Design the mount for a model car's steering servo. The datum is the chassis plate's top, on the centreline below the front axle. The servo's lugs seat on a plane that the output axis crosses at right angles, 39.5 mm above the datum and 11 mm ahead; the axis points to the rear, 20° upward. The case is 20 × 40.5 mm and hangs down from there, with its middle 10.2 mm below the axis and four lug holes at 48 × 10 mm. A horn sweeps 35° each way behind it, from 9.5 mm behind the seat, and reaches 23.5 mm down. Its rods push sideways with up to 45 N, 26 mm above the plate. M3 screws come up through the plate 17 mm behind the datum, 13 mm apart, and 3.4 mm locating holes lie 8 mm behind, 18 mm apart. One is needed a year.

A tilted frame on a level foot has no good face to mill from, so this single piece is printed in nylon powder.

The frame is 8 mm thick and 26 mm wide, with a 20.6 × 41.1 mm window for the case. Its 2.3 mm holes take 2.9 mm tapping screws through the lugs. The frame runs down to the plate and stands on it. Above the window it thickens to 11 mm as a hood.

The foot is 20 mm long and 7.5 mm high, deep enough for two M3 inserts in holes 6.2 mm deep. At 45 N the rods tip the bracket with 45 × 26 = 1,170 N mm; about its edge, one screw then pulls some 55 N, which an insert in nylon holds easily. Two side ribs, 2.5 mm thick, tie the foot to the frame and slope down to the rear, below the horn's sweep. Two 3.2 mm pegs underneath set the bracket square before the screws are tightened.

The model, in OpenSCAD:

```openscad
// Servo bracket. x across, y to the rear from the front axle, z up from the floor, so the plate's top (the datum) is at z = 9.

$fn = 96;
eps = 0.01;

SIDES = [-1, 1];  // left (-x) and right
INSERT_D = 4;
INSERT_HOLE = 6.2;
LEAD_IN = 0.3;
// two pegs underneath locate the bracket in the chassis plate
PEG_D = 3.2;
PEG_L = 2.5;
CLEARANCE = 6;
PLATE_T = 3;
PLATE_TOP = CLEARANCE + PLATE_T;
SERVO_POS = [0, -11, 48.5];
SERVO_TILT = 20 - 90;
SERVO_W = 20;
SERVO_L = 40.5;
SERVO_MID = 10.2;
LUG_L = 54;
HORN_R = 20;
BRACKET_W = 26;
BRACKET_T = 8;
BRACKET_HEAD = -19;
HOOD_T = 11;
HOOD_R = 4;
FOOT_Y0 = 4;
FOOT_Y1 = 24;
FOOT_H = 7.5;
RIB_T = 2.5;
BRACKET_SCREWS = [for (s = SIDES) [s * 6.5, 17]];
BRACKET_PEGS = [for (s = SIDES) [s * 9, 8]];

window_y0 = SERVO_MID - SERVO_L / 2 - 0.3;
rib_y = HORN_R + 2;
rib_z = BRACKET_T - 1;
rib_top = [
    SERVO_POS[1] + rib_y * cos(SERVO_TILT) - rib_z * sin(SERVO_TILT),
    SERVO_POS[2] + rib_y * sin(SERVO_TILT) + rib_z * cos(SERVO_TILT)
];

module on_servo() {
    translate(SERVO_POS) rotate([SERVO_TILT, 0, 0]) children();
}

// Hangs from z = 0.
module peg() {
    chamfer = 2 * LEAD_IN;
    rotate_extrude()
        polygon([
            [0, -PEG_L],
            [PEG_D / 2 - chamfer, -PEG_L],
            [PEG_D / 2, -PEG_L + chamfer],
            [PEG_D / 2, eps],
            [0, eps]
        ]);
}

// Rounded plate on the servo's seat, from the bracket's head down
module seat_plate(length, thickness) {
    linear_extrude(thickness)
        translate([0, BRACKET_HEAD])
            offset(r = HOOD_R) offset(delta = -HOOD_R)
                translate([-BRACKET_W / 2, 0]) square([BRACKET_W, length]);
}

// Frame round the servo's case, with a hood above the horn
module frame() {
    difference() {
        on_servo() {
            seat_plate(LUG_L + 12, BRACKET_T);
            seat_plate(window_y0 - BRACKET_HEAD, HOOD_T);
        }
        translate([-50, -50, PLATE_TOP - 100]) cube(100);
    }
}

// Foot and its two ribs
module foot() {
    translate([-BRACKET_W / 2, FOOT_Y0, PLATE_TOP])
        cube([BRACKET_W, FOOT_Y1 - FOOT_Y0, FOOT_H]);
    for (s = SIDES)
        translate([s * (BRACKET_W - RIB_T) / 2, 0, 0])
            rotate([90, 0, 90])
                linear_extrude(RIB_T, center = true)
                    polygon([
                        [FOOT_Y0, PLATE_TOP + FOOT_H],
                        [FOOT_Y1, PLATE_TOP + FOOT_H],
                        rib_top
                    ]);
}

difference() {
    union() {
        frame();
        foot();
        for (p = BRACKET_PEGS)
            translate([p[0], p[1], PLATE_TOP]) peg();
    }
    on_servo() {
        translate([-(SERVO_W + 0.6) / 2, window_y0, -eps])
            cube([SERVO_W + 0.6, SERVO_L + 0.6, BRACKET_T + 2 * eps]);
        // standard servo, 48 x 10; the upper holes end blind in the hood
        for (t = SIDES, s = SIDES)
            translate([s * 5, SERVO_MID + t * 24, -eps])
                cylinder(d = 2.3, h = BRACKET_T + (t > 0 ? 2 : 1) * eps);
    }
    for (p = BRACKET_SCREWS)
        translate([p[0], p[1], PLATE_TOP - eps])
            cylinder(d = INSERT_D, h = INSERT_HOLE + eps);
}
```
